- Joins the instep chain of a riding spur to the ring on one arm of its heel band.
- Ring: round wire 3.5 mm thick, 23.5 mm outside, already soldered shut.
- Chain end: an oblong link of 2.5 mm wire, with an inside opening 16.5 mm wide and 7.5 mm long. The middle of one end bar takes the pull.
- Both must swing freely, and neither may work out.
- Pull: 150 N, without a lasting bend.
- Fitted after plating and soldering, so without heat.
- Rain and sweat; silver-coloured.
- 200 a year.

Since heat is ruled out, the shackle has to be closed cold and hold by its own stiffness. I bend it from hard nickel silver flat wire, 1.5 × 5 mm, leave it open for ring and link, and close it once.

It is a pear-shaped loop with its end bends 16 mm apart. The wide end has an inside radius of 2.95 mm for the 3.5 mm ring, and the narrow end 1.95 mm for the 2.5 mm bar. Each wire has room to swing.

The butt joint sits in the middle of one long side, away from both bends where the wires bear, with a gap of only 0.2 mm. The other side then carries the whole pull, up to 3.7 mm off its line: 150 N × 3.7 mm / 1.88 mm³, plus 20 MPa of plain tension, is about 316 MPa. Hard flat wire bears 500 MPa or more.

The model, in CadQuery:

```python
"""Shackle."""

from math import asin, cos, degrees, radians, sin
import cadquery as cq

JOINT = 0.2  # the ends are butted, and hold by the temper of the wire
FLAT_T, FLAT_W = 1.5, 5  # hard flat wire
SHACKLE_R, SHACKLE_TIP_R, SHACKLE_L = 3.7, 2.7, 16

slope = degrees(asin((SHACKLE_R - SHACKLE_TIP_R) / SHACKLE_L))
side = SHACKLE_L * cos(radians(slope))


def pear(grow):
    """A pear-shaped loop with its wide end about the origin, grown from the centre line of the wire."""
    r, tip_r = SHACKLE_R + grow, SHACKLE_TIP_R + grow
    s, c = sin(radians(slope)), cos(radians(slope))
    return (
        cq.Workplane("XY")
        .moveTo(r * s, -r * c)
        .lineTo(SHACKLE_L + tip_r * s, -tip_r * c)
        .threePointArc((SHACKLE_L + tip_r, 0), (SHACKLE_L + tip_r * s, tip_r * c))
        .lineTo(r * s, r * c)
        .threePointArc((-r, 0), (r * s, -r * c))
        .close()
        .extrude(FLAT_W / 2, both=True)
    )


# The joint is in the middle of one side
joint = (
    cq.Workplane("XY")
    .box(JOINT, 2 * FLAT_T, 2 * FLAT_W)
    .translate((side / 2 - JOINT / 2, -SHACKLE_R, 0))
    .rotate((0, 0, 0), (0, 0, 1), slope)
)

result = pear(FLAT_T / 2).cut(pear(-FLAT_T / 2)).cut(joint)
```
